The lower half of a robot's upper arm is a fork of two side members, 44 mm apart inside, that carries the elbow. From the elbow axis upward, each holds a flanged ball bearing of 16 mm outside diameter, with 3.9 mm of its width behind the flange, at 0; an elbow drive block with two M4 threads at 30 mm, 7.5 mm either side of the middle; and a hub face, 26 mm wide, with M4 threads 7 mm either side at 102 and 124 mm and 3 mm pin holes 8 mm either side at 112 mm. The fork twists inside a tube of 61 mm bore, and at the hub the pair takes 7 N m from the loaded arm and 37 N m in a knock; 80 members are needed a year.

Half of the knock, 18.5 N m, bends each member in its own plane, where a flat plate is strong. I mill it from 6061, 4 mm thick and 26 mm wide. Through the countersinks at 30 mm, its weakest section has about 240 mm³ left, so even the hub's full moment would give only 77 MPa there.

The tube limits the thickness. With low button heads at the hub, 4 mm leaves about 1 mm to the bore; 5 mm would leave almost nothing. Four millimetres also hold the bearing's full width behind its flange.

Four M4 clamp the plate to the hub, and two reamed 3 mm holes take pins that set the elbow axis square. The screws into the drive block are countersunk. The lower end is rounded about the axis, which leaves 5 mm round the bearing. A slot of 42 × 10 mm lies in the middle.

CAD program (build123d, mm):

```python
"""Upper arm plate. About the elbow's axis; its inner face is x = 0."""

from build123d import *

UPPER_ARM = 262
X = Vector(1, 0, 0)
Z = Vector(0, 0, 1)
BOTH = (1, -1)
HANGING = (Align.CENTER, Align.CENTER, Align.MAX)
CLEARANCE = {2: 2.4, 2.5: 2.9, 3: 3.4, 4: 4.5, 5: 5.5, 6: 6.6, 8: 9, 10: 11}
LEAD_IN = 0.4
BOND_GAP = 0.02


def on_x(x, points):
    return [(x, a, b) for a, b in points]


def at(point, way=Z, across=None):
    """A place whose z points along way."""
    return Location(Plane(point, x_dir=across, z_dir=way))


def drill(points, way, d, depth, mouth=None):
    """Holes in the face that looks along way; mouth is the diameter of a 90 degree countersink or lead-in."""
    with Locations(*(at(p, way) for p in points)):
        Cylinder(d / 2, depth, align=HANGING, mode=Mode.SUBTRACT)
        if mouth:
            Cone(d / 2, mouth / 2, (mouth - d) / 2, align=HANGING, mode=Mode.SUBTRACT)


def seat(points, way, d, depth):
    drill(points, way, d, depth, d + 2 * LEAD_IN)


def countersink(points, way, d, depth):
    drill(points, way, CLEARANCE[d], depth, 2.24 * d)


MOTOR_FLOOR = 3
HUB_TOP = -132
HUB_T = 12
UPPER_T = 4
UPPER_HALF = 13
HUB_MIDDLE = HUB_TOP - HUB_T / 2
HUB_EAR_END = -166
HUB_SIDE_SCREWS, HUB_DOWELS = [(k * 7, z) for k in BOTH for z in (HUB_MIDDLE, HUB_EAR_END + 6)], [(k * 8, HUB_EAR_END + 16) for k in BOTH]
ELBOW_MOTOR_UP = 25
MOUNT_BOTTOM = ELBOW_MOTOR_UP - MOTOR_FLOOR
MOUNT_SCREWS = [(k * 7.5, MOUNT_BOTTOM + 8) for k in BOTH]
ELBOW_SEAT = 16 + BOND_GAP

top, on_hub = UPPER_ARM + HUB_TOP - 0.5, lambda spots: on_x(UPPER_T, [(y, z + UPPER_ARM) for y, z in spots])
with BuildPart() as plate:
    with BuildSketch(Plane.YZ):
        Circle(UPPER_HALF)
        with Locations((0, top / 2)):
            Rectangle(2 * UPPER_HALF, top)
        with Locations((0, 68)):
            SlotOverall(42, 10, rotation=90, mode=Mode.SUBTRACT)
    extrude(amount=UPPER_T)
    seat([(0, 0, 0)], -X, ELBOW_SEAT, UPPER_T)
    countersink(on_x(UPPER_T, MOUNT_SCREWS), X, 4, UPPER_T)
    drill(on_hub(HUB_SIDE_SCREWS), X, CLEARANCE[4], UPPER_T)
    seat(on_hub(HUB_DOWELS), X, 3, UPPER_T)

result = plate.part
```
